Rear half of the palm of a child's prosthetic hand, at most 55 mm across. Datum: wrist centre; z toward the fingers, x through a release button.

- It turns and tilts by 10° on a 27 mm ball; an O-ring, 26.5 x 2 at z = -0.8, gives friction.
- The front shell meets it at z = 14 with a 27.34 mm skirt and four 2.2 mm screws at radius 15.8 (94, 154, 222, 325°).
- Four finger hinges at radius 17, z = 14 (64, 124, 184, 264°): tangential pins 3 x 16, toothed sectors 4 thick and 10 in radius, knuckles 6.2 in radius. One worm on the z axis, module 0.8 and 7.8 in pitch radius, drives all four sectors. Closed, the fingers lean in by 9, 6, 3.5 and 0°; they open by 90°. This shell stops both ends against 0.63 N m.
- Button: 19 x 7 oval at z = 6.5, 3.1 mm travel, two 3 x 6.3 springs, retaining pin 1.5 x 10 at x = 15.3. A tooth on its back, 4 wide from z = 5.1 to 8.5, reaches through this shell to a latch in the ball.
- 50 N sideways; 50 a year.

So many pockets cross inside this shell that printing is the sensible way to make it: sintered PA12, painted outside. Printed surfaces are too rough for a ball joint and for gear centres, so the ball's seat, ring groove, register and pin seats are milled in one set-up.

The split at z = 14 runs through the hinge axes, so the pins drop in and the front shell shuts them in. The ball's seat has a radius of 13.6 mm, 0.1 mm of play. The ring's groove is 2.7 mm wide and reaches a radius of 15.1 mm, which squeezes the cord against the ball. A 27.4 mm bore centres the skirt.

Both finger stops are part of the shell: a ledge that meets the sector's last tooth on closing, and a land under the finger's back on opening. The button's recess ends at x = 16.9, its inner stop. A tongue stands on the rear edge, in line with the button.

CAD program (FreeCAD, mm):

```python
"""Rear palm."""

import math
import FreeCAD as App
import Part
from FreeCAD import Vector

LEAD_IN = 0.3  # chamfer on turned ends and bores
RUN = 0.3  # room round printed pieces that move
TAPPING_PILOT = 1.7
LOCK_PLAY = 0.2
WRIST_R = 13.5
WRIST_PLAY = 0.1
ORING_Z = -0.8
ORING_GROOVE_R = 15.1
ORING_GROOVE_W = 2.7
PALM_SKIN = ((14.4, -4.2), (17.6, -2), (20.6, 1.5), (22.6, 5), (23.3, 8.5), (22.7, 12), (20.6, 15.7), (16.8, 18.8), (12, 20.8))
PALM_FACE = ((6, 21.5), (0, 21.5))
TONGUE_Z, TONGUE_R, TONGUE_W = -5.8, 13.7, 12
PALM_BORE_R, SEAT_PLAY, SEAT_END_R = 13.7, 0.03, 0.75  # the shells' register and the root pins' seats are milled, with this play a side
PALM_SCREW_R = 15.8
PALM_SCREW_ANGLES = (94, 154, 222, 325)
BUTTON_L = 19
BUTTON_W = 7
BUTTON_Z = 6.5
BUTTON_BACK_X = 20
BUTTON_TRAVEL = 3.1
BUTTON_PIN_X = 15.3
BUTTON_PIN_L = 10
BUTTON_PIN_HOLE_D = 1.6  # the front shell shuts the pin in
TOOTH_W = 4
TOOTH_ZS = (5.1, 8.5)
SPRING_D = 3
SPRING_X = 14.6
SPRING_Y = 5.6
SPRING_L = 6.3
MODULE, PRESSURE_ANGLE, BACKLASH, WORM_R, PIVOT_Z = 0.8, 20, 0.18, 7.8, 14
FINGER_TEETH, FINGER_FIRST, FINGER_COUNT = 23, -92, 7  # teeth of the whole wheel, angle of the first tooth, and teeth cut
BRIDGE_YS = (2.3, 4.3)
STOP_LEDGE_R, STOP_LEDGE_ANGLE = 8.8, 30
WORM_LEAD = math.pi * MODULE
LINK_T = 4
ROOT_PIN_D, ROOT_PIN_L = 3, 16
KNUCKLE_R, ROOT_CONE_R, ROOT_CONE_L, ROOT_CONE_LEAN = 6.2, 5, 11.5, 3
GRIP_RANGE = (-48, 42)
SPREAD = 30.5  # a finger's root on the X axis would stand so far from the hand's axis; the worm's lead adds the rest
DIGITS = {"index": (64, 11, 4), "middle finger": (124, 5, 7), "ring finger": (184, 1, 2), "thumb": (264, 11, 2)}  # place, middle and tip bend
FAR = 200
ORIGIN, X, Y, Z = Vector(0, 0, 0), Vector(1, 0, 0), Vector(0, 1, 0), Vector(0, 0, 1)


def polar(r, angle):
    return Vector(r * math.cos(math.radians(angle)), r * math.sin(math.radians(angle)), 0)


def pie(r, start, end):
    """A sector of a circle, as a face."""
    arc = Part.Arc(polar(r, start), polar(r, (start + end) / 2), polar(r, end)).toShape()
    return Part.Face(Part.Wire([arc, Part.makePolygon([polar(r, end), ORIGIN, polar(r, start)])]))


PITCH_R = MODULE * FINGER_TEETH / 2
PIVOT_R, SECTOR_R = WORM_R + PITCH_R, PITCH_R + MODULE
GAP_ANGLES = [FINGER_FIRST - 360 / FINGER_TEETH * (k - 0.5) for k in range(FINGER_COUNT + 1)]
SPREADS = {digit: SPREAD + place / FINGER_TEETH for digit, (place, _, _) in DIGITS.items()}
PIVOTS = {digit: App.Placement(ORIGIN, App.Rotation(Z, place)) * App.Placement(Vector(PIVOT_R, 0, PIVOT_Z), App.Rotation(Z, X, Y)) for digit, (place, _, _) in DIGITS.items()}
CLOSED = {digit: spread - GRIP_RANGE[1] for digit, spread in SPREADS.items()}
SEAT_R, SEAT_HALF = ROOT_PIN_D / 2 + SEAT_PLAY, ROOT_PIN_L / 2 + 0.4
SPRING_SEATS = [Vector(SPRING_X, side * SPRING_Y, BUTTON_Z) for side in (1, -1)]


def palm_skin(proud=0):
    skin = [Vector(r + proud, 0, z) for r, z in PALM_SKIN]
    face = [Vector(r, 0, z) for r, z in PALM_FACE]
    curve = Part.BSplineCurve()
    curve.interpolate(Points=skin + face, InitialTangent=Vector(1, 0, 0.45), FinalTangent=Vector(-1, 0, 0))
    sides = Part.makePolygon([face[-1], Vector(0, 0, skin[0].z), skin[0]])
    palm = Part.Face(Part.Wire([curve.toShape(), sides])).revolve(ORIGIN, Z, 360)
    return palm.rotated(ORIGIN, Z, 200)


def knuckle(play, length):
    """A ball that runs into a cone along X: a root segment, or the room for it."""
    r = KNUCKLE_R + play
    lean = math.degrees(math.atan((KNUCKLE_R - ROOT_CONE_R) / ROOT_CONE_L))
    end_r = (r - length * polar(1, lean).y) / polar(1, lean).x
    back = Vector(-r, 0, 0)
    arc = Part.Arc(back, polar(r, 135), polar(r, 90 - lean)).toShape()
    sides = Part.makePolygon([polar(r, 90 - lean), Vector(length, end_r, 0), Vector(length, 0, 0), back])
    cone = Part.Face(Part.Wire([arc, sides])).revolve(ORIGIN, X, 360)
    return cone.rotated(ORIGIN, X, 180).rotated(ORIGIN, Z, ROOT_CONE_LEAN)


def knuckle_flat():
    """All that lies above the flat on a root segment's back."""
    points = [(0, KNUCKLE_R + 0.1), (ROOT_CONE_L + 1, ROOT_CONE_R + 0.3), (ROOT_CONE_L + 1, FAR), (0, KNUCKLE_R + 0.1)]
    waste = Part.Face(Part.makePolygon([Vector(x, y, -KNUCKLE_R) for x, y in points]))
    return waste.extrude(Vector(0, 0, 2 * KNUCKLE_R))


def root_room(digit):
    """The way of a sector, up to the ledge that its last tooth closes on, and the seat of its pin."""
    last = GAP_ANGLES[-1] + CLOSED[digit]
    heel = polar(SECTOR_R, last + 2).y + 2 * RUN
    ledge = pie(SECTOR_R + 2 * RUN, last - STOP_LEDGE_ANGLE, last)
    ledge = ledge.fuse(tooth_gap().rotated(ORIGIN, Z, last)).removeSplitter()
    ledge = ledge.cut(Part.Face(Part.Wire(Part.makeCircle(STOP_LEDGE_R))))

    seat = Part.makeCylinder(SEAT_R, 2 * SEAT_HALF, Vector(0, 0, -SEAT_HALF))
    seat = seat.makeFillet(SEAT_END_R, [e for e in seat.Edges if isinstance(e.Curve, Part.Circle)])

    way = Part.Face(Part.Wire(Part.makeCircle(SECTOR_R + RUN)))
    way = way.cut(Part.makePlane(FAR, FAR, Vector(-FAR / 2, max(heel, BRIDGE_YS[1] + RUN), 0)))
    way = way.cut(ledge).removeSplitter()
    half = LINK_T / 2 + RUN
    way = way.translated(Vector(0, 0, -half)).extrude(Vector(0, 0, 2 * half))
    return seat.fuse(way).removeSplitter().transformed(PIVOTS[digit].toMatrix())


def button_outline(play):
    r, y = BUTTON_W / 2 + play, (BUTTON_L - BUTTON_W) / 2
    top, bottom = BUTTON_Z + r, BUTTON_Z - r
    return Part.Face(Part.Wire([
        Part.LineSegment(Vector(0, y, bottom), Vector(0, -y, bottom)).toShape(),
        Part.Arc(Vector(0, -y, bottom), Vector(0, -y - r, BUTTON_Z), Vector(0, -y, top)).toShape(),
        Part.LineSegment(Vector(0, -y, top), Vector(0, y, top)).toShape(),
        Part.Arc(Vector(0, y, top), Vector(0, y + r, BUTTON_Z), Vector(0, y, bottom)).toShape(),
    ]))


def tooth_way():
    width = TOOTH_W + 2 * LOCK_PLAY
    height = TOOTH_ZS[1] - TOOTH_ZS[0] + 2 * LOCK_PLAY
    return Part.makeBox(BUTTON_BACK_X, width, height, Vector(0, -width / 2, TOOTH_ZS[0] - LOCK_PLAY))


def tooth_gap():
    """A gap along X: involute flanks from the base circle to the tip, over a round bottom."""
    base = PITCH_R * polar(1, PRESSURE_ANGLE).x
    involute = lambda r: math.sqrt((r / base) ** 2 - 1) - math.acos(base / r)
    half = (WORM_LEAD / 2 + BACKLASH) / 2 / PITCH_R - involute(PITCH_R)
    foot, middle, tip = [polar(r, math.degrees(half + involute(r))) for r in (base, PITCH_R + 0.1, SECTOR_R + 0.05)]
    bottom = Vector(foot.x - 0.1, foot.y, 0)
    corner = Vector(tip.x + 1, tip.y, 0)
    across = lambda p: Vector(p.x, -p.y, 0)
    return Part.Face(Part.Wire([
        Part.LineSegment(across(bottom), across(foot)).toShape(),
        Part.Arc(across(foot), across(middle), across(tip)).toShape(),
        Part.LineSegment(across(tip), across(corner)).toShape(),
        Part.LineSegment(across(corner), corner).toShape(),
        Part.LineSegment(corner, tip).toShape(),
        Part.Arc(tip, middle, foot).toShape(),
        Part.LineSegment(foot, bottom).toShape(),
        Part.Arc(bottom, Vector(bottom.x - foot.y, 0, 0), across(bottom)).toShape(),
    ]))


tongue_top = PALM_SKIN[0][1] + 1.2
tongue = Part.Face(Part.makePolygon([
    Vector(0, 0, TONGUE_Z), Vector(TONGUE_R, 0, TONGUE_Z), Vector(PALM_SKIN[0][0] + 1.2, 0, tongue_top),
    Vector(0, 0, tongue_top), Vector(0, 0, TONGUE_Z),
])).revolve(ORIGIN, Z, 360).rotated(ORIGIN, Z, 180)
low, high = TONGUE_W / 2 - 3 * math.tan(math.radians(30)), TONGUE_W / 2
trapezoid = Part.Face(Part.makePolygon([
    Vector(0, -low, TONGUE_Z), Vector(0, low, TONGUE_Z), Vector(0, high, TONGUE_Z + 3),
    Vector(0, -high, TONGUE_Z + 3), Vector(0, -low, TONGUE_Z),
]))
tongue = tongue.common(trapezoid.extrude(Vector(FAR, 0, 0)))

shell = palm_skin().common(Part.makeBox(2 * FAR, 2 * FAR, FAR, Vector(-FAR, -FAR, PIVOT_Z - FAR)))
shell = shell.fuse(tongue).removeSplitter()
back, front, seat_r = ORING_Z - ORING_GROOVE_W / 2, ORING_Z + ORING_GROOVE_W / 2, WRIST_R + WRIST_PLAY
# ball seat, O-ring groove and the bore for the front shell's skirt
seat_end = Vector(math.sqrt(seat_r**2 - back**2), 0, back)
seat = Part.Arc(Vector(0, 0, -seat_r), Vector(seat_r * math.sqrt(0.5), 0, -seat_r * math.sqrt(0.5)), seat_end).toShape()
bore = Part.makePolygon([
    seat_end, Vector(ORING_GROOVE_R, 0, back), Vector(ORING_GROOVE_R, 0, front), Vector(PALM_BORE_R, 0, front),
    Vector(PALM_BORE_R, 0, PIVOT_Z - LEAD_IN), Vector(PALM_BORE_R + LEAD_IN, 0, PIVOT_Z), Vector(0, 0, PIVOT_Z), Vector(0, 0, -seat_r),
])
shell = shell.cut(Part.Face(Part.Wire([seat, bore])).revolve(ORIGIN, Z, 360).rotated(ORIGIN, Z, 180))

for digit, pivot in PIVOTS.items():
    opened = (pivot * App.Placement(ORIGIN, App.Rotation(Z, SPREADS[digit] - GRIP_RANGE[0]))).toMatrix()
    land = palm_skin(-RUN).common(knuckle_flat().transformed(opened))  # the opened segment stops on it, just under the skin
    shell = shell.cut(knuckle(RUN, ROOT_CONE_L + 2).transformed(opened))
    shell = shell.fuse(land).removeSplitter()
    shell = shell.cut(root_room(digit)).removeSplitter()

button_way = button_outline(LOCK_PLAY).translated(Vector(BUTTON_BACK_X - BUTTON_TRAVEL, 0, 0))
shell = shell.cut(button_way.extrude(Vector(FAR, 0, 0)))
shell = shell.cut(tooth_way())
for place in SPRING_SEATS:
    shell = shell.cut(Part.makeCylinder(SPRING_D / 2 + LOCK_PLAY, SPRING_L, place, X))
shell = shell.cut(Part.makeCylinder(BUTTON_PIN_HOLE_D / 2, BUTTON_PIN_L + LOCK_PLAY, Vector(BUTTON_PIN_X, 0, PIVOT_Z), -Z))
for angle in PALM_SCREW_ANGLES:
    shell = shell.cut(Part.makeCylinder(TAPPING_PILOT / 2, 8, polar(PALM_SCREW_R, angle) + Vector(0, 0, PIVOT_Z), -Z))

result = shell.removeSplitter()
Part.show(result)
```
